In the knee motor of a walking exoskeleton, this hub joins the magnet ring and the brake's disc to the shaft; it turns at up to 3,000 rpm, passes 1.5 N m, and is felt at the knee through a 100 to 1 gear. Along the shaft from its 15.5 mm shoulder, a 14.06 mm journal runs from 0 to 13.5 mm; the magnet ring (bore 40 mm, with its own steel back and an air gap of 0.6 mm) lies from -5.5 to 8.5; and the disc, at 13.5 to 15, must float endways on a hole of 43.2 mm with two flats 39.1 mm apart, inside a brake of 46 mm bore. Fixed 30 mm bosses reach in to -1 mm from one end and from 13.5 mm at the other, a fixed face stands at 20 mm, and 20 hubs are needed a year.

The gear multiplies the rotor's inertia by 100², so the hub is aluminium; the magnets bring their own steel. 7075-T6 suits walls that go down to 2.5 mm.

A 5 mm web sits against the shaft's shoulder, with a 14 mm bore that presses on by 0.06 mm. From it a sleeve runs both ways, 34 mm inside, which clears the fixed bosses by 2 mm all round. Outside it is 39.95 mm for the glued magnet ring, and a 43 mm collar stops the ring at 8.5 mm.

The collar runs on to 17.5 mm, 2.5 short of the fixed face and 1.5 mm clear of the brake's bore. Two milled flats, 39 mm apart, start at 11 mm, so the disc can float and still be driven.

Bore and magnet seat are turned in one chucking, because any runout comes straight off the 0.6 mm air gap.

The part in CadQuery (millimetres):

```python
"""Knee rotor hub. The shaft's shoulder, from which the brief measures, is at z = 75; the brake's end is up."""

import cadquery as cq

STACK = 10
ROTOR_BORE = 40
ROTOR_H = 14
STACK_Z = 71.5
ROTOR_Z = STACK_Z + (STACK - ROTOR_H) / 2
BRAKE_H = 10
BRAKE_FLATS = 39
COLLAR_D = 43
FLATS_Z = 86
BRAKE_RISE = 7.5
ROTOR_HUB = [(34, ROTOR_Z, 0.3), (ROTOR_BORE - 0.05, ROTOR_Z, 0.5), (ROTOR_BORE - 0.05, ROTOR_Z + ROTOR_H), (COLLAR_D, ROTOR_Z + ROTOR_H), (COLLAR_D, 85, 0.3), (34, 85, 0.3),
             (34, 80), (14, 80, 0.3), (14, 75, 0.4), (34, 75)]


def raised(outline, above):
    """An outline whose outer end has moved out to make room for the brake."""
    return [(d, z + BRAKE_RISE * (z >= above), *edge) for d, z, *edge in outline]


KNEE_ROTOR_HUB = raised(ROTOR_HUB, 85)


def chamfered(outline):
    """The corners (radius, z) of a turned outline, with its chamfers."""
    corners = [cq.Vector(row[0] / 2, row[1]) for row in outline]
    points = []
    for k, (row, corner) in enumerate(zip(outline, corners)):
        neighbours = corners[k - 1], corners[(k + 1) % len(corners)]
        points += [corner + (n - corner).normalized() * row[2] for n in neighbours] if len(row) > 2 else [corner]
    return [(p.x, p.y) for p in points]


def brake_flats():
    """The two cuts that leave the flats for the brake's disc."""
    return (
        cq.Workplane("XY", origin=(0, 0, FLATS_Z))
        .pushPoints([(0, way * (BRAKE_FLATS / 2 + 5)) for way in (1, -1)])
        .rect(32, 10)
        .extrude(BRAKE_H)
    )


hub = (
    cq.Workplane("XZ")
    .polyline(chamfered(KNEE_ROTOR_HUB))
    .close()
    .revolve(360, (0, 0, 0), (0, 1, 0))
    .cut(brake_flats())
)

result = hub
```
